Farmers fill our spraying drone from cans and hoses in the field, and leaves and grit come along. A basket in the filler should stop anything over 2 mm; finer screens follow at the outlets.

It hangs on a ledge in the filler neck, our datum. The neck is 106 mm inside above the ledge and 80 mm inside below it. The cap's plug comes down to 2.2 mm above the ledge and has to keep the basket in place. Below, there is free room for 60 mm. The neck leans by 35°, and its rim, 110 mm inside, is 26 mm above the ledge, so liquid soon spills over the low side. While the tank is filled, its air can leave only through this neck.

Twenty litres should pass within two minutes. The basket is lifted out by hand, rinsed and put back daily, and it must stand pesticides and liquid fertiliser. We need 2,000 a year.

Round holes in a flat floor can be moulded without slides and rinse clean easily, so the basket is one piece in polypropylene, which withstands the chemicals.

The floor has 216 round holes of 2 mm, 3.5 mm apart, with about 680 mm² of opening in all. Slots 1.6 mm wide and up to 26 mm long would stop grit and have nearly the same opening, but flat bits of leaf far wider than 2 mm would slip through them edgewise. Before the neck spills, (50 + 26) × cos 35° − 55 × sin 35°, or about 30 mm of liquid, stands over the middle of the floor. The flow is then 0.6 × √(2 × 9.81 × 0.03) = 0.46 m/s, or 0.31 L/s. Twenty litres would take some 65 seconds through a clean floor if the tank's air could leave freely. Under a plain rim it couldn't: the rim would close the ledge all round and the liquid covers the whole floor, so the air would have to bubble up against the flow, and the two minutes would not be assured. So the rim's underside has 48 radial grooves, 1.6 mm wide and 1 mm deep, which let nothing over 2 mm past the basket. At their inner ends they cut 0.5 mm into the wall's outside, because the gap to the bore is only 0.5 mm there; 1 mm of wall is left. At least 28 of them stay above the liquid on the high side and let the air out. Half the head, 147 Pa, drives the air through them at 0.6 × √(2 × 147 / 1.2) = 9.4 m/s. Through 28 × 1.6 = 45 mm² that is 0.42 L/s, and 0.31 / √2 = 0.22 L/s is enough. Even if the air's way takes half the head, twenty litres then pass in 65 × √2, or about 92 seconds. In the middle of the floor a round of 10 mm stays solid, and the plastic enters there.

The basket is 50 mm deep. It narrows from 79 to 67 mm, so it drops into the 80 mm bore, leaves the mould freely and nests for packing. Walls and floor are about 1.6 mm thick. The rim is 103.6 mm across and 2 mm thick. It fits the 106 mm neck, and the cap's plug leaves it only 0.2 mm of play.

The model, in CadQuery:

```python
"""Strainer. A basket with round holes in its floor; its flange lies on z = 0."""

import math

import cadquery as cq

NECK_D = 110
NECK_BORE = 80
STRAINER_L = 50
STRAINER_T = 2
HOLE_D, HOLE_PITCH, HOLE_FIELD = 2, 3.5, (5, 27.5)  # the holes' centres lie between these radii; the middle stays solid for the gate
AIR_WAYS, AIR_W, AIR_H, AIR_IN = 48, 1.6, 1, 0.5  # grooves under the flange let the tank's air out; they cut that far into the wall

PLUG_NOSE = NECK_D - 6.4
GRID = [((i + j / 2) * HOLE_PITCH, j * 3**0.5 / 2 * HOLE_PITCH) for i in range(-9, 10) for j in range(-9, 10)]
HOLES = [at for at in GRID if HOLE_FIELD[0] < math.hypot(*at) < HOLE_FIELD[1]]

r, flange = NECK_BORE / 2 - 0.5, PLUG_NOSE / 2
basket = (
    cq.Workplane("XZ")
    .polyline([(0, -STRAINER_L), (r - 6, -STRAINER_L), (r, 0), (flange, 0), (flange - 0.1, STRAINER_T), (r - 1.4, STRAINER_T), (r - 7.4, 1.6 - STRAINER_L), (0, 1.6 - STRAINER_L)])
    .close()
    .revolve(360, (0, 0), (0, 1))
)
holes = (
    cq.Workplane("XY", origin=(0, 0, -STRAINER_L))
    .pushPoints(HOLES)
    .circle(HOLE_D / 2)
    .extrude(1.6)
)
air_ways = (
    cq.Workplane("XY", origin=(0, 0, AIR_H))
    .polarArray(r - AIR_IN + 20 / 2, 0, 360, AIR_WAYS)
    .rect(20, AIR_W)
    .extrude(-6)  # down to where the wall has narrowed clear of them, so that they leave the mould
)

result = basket.cut(holes).cut(air_ways)
```
